To aim a table tennis launcher higher or lower, the player slips this loose piece under one side of its round base. The base stands on a thin rim 279 mm across and tips about the opposite side. Three settings are wanted, the largest between 4 and 6 degrees. The launcher weighs up to 1.4 kg with its balls, so about 7 N rests here. It is used on a table, by children too, and shares a carton with the launcher; 30,000 a year.

Three settings with no moving parts suggest a small staircase. Steps of 9, 17 and 26 mm under a 279 mm base tilt it by 1.8, 3.5 and 5.3 degrees.

Each tread is 18 mm deep and 50 mm wide. Over that width the rim curves by only 139.5 − √(139.5² − 25²) = 2.3 mm, so it lies well inside one tread.

The load is small, so a 2 mm ABS shell is enough. It is cored out from below with a stepped core that follows the treads, which keeps the walls even and the piece light. All faces have draft in one direction, so it comes out of a plain two-part mould.

The model, in CadQuery:

```python
"""Tilt stand. Three steps for the base's rim, cored out from below"""

import cadquery as cq

WALL = 2
DRAFT = 0.7
STAND_STEPS, STAND_TREAD, STAND_W = (9, 17, 26), 18, 50


def rib(plane, at, size, height):
    """A drafted block that stands on a plane."""
    return cq.Workplane(plane).center(*at).rect(*size).extrude(height, taper=DRAFT)


def steps(inset):
    """The three steps as one block, drawn in by the inset at the sides and the top."""
    body = cq.Workplane("XY")
    for k, height in enumerate(STAND_STEPS):
        length = (len(STAND_STEPS) - k) * STAND_TREAD
        step = rib("XY", (0, k * STAND_TREAD / 2), (STAND_W - 2 * inset, length - 2 * inset), height - inset)
        body = step if k == 0 else body.union(step)
    return body


stand = steps(0).cut(steps(WALL))

result = stand
```
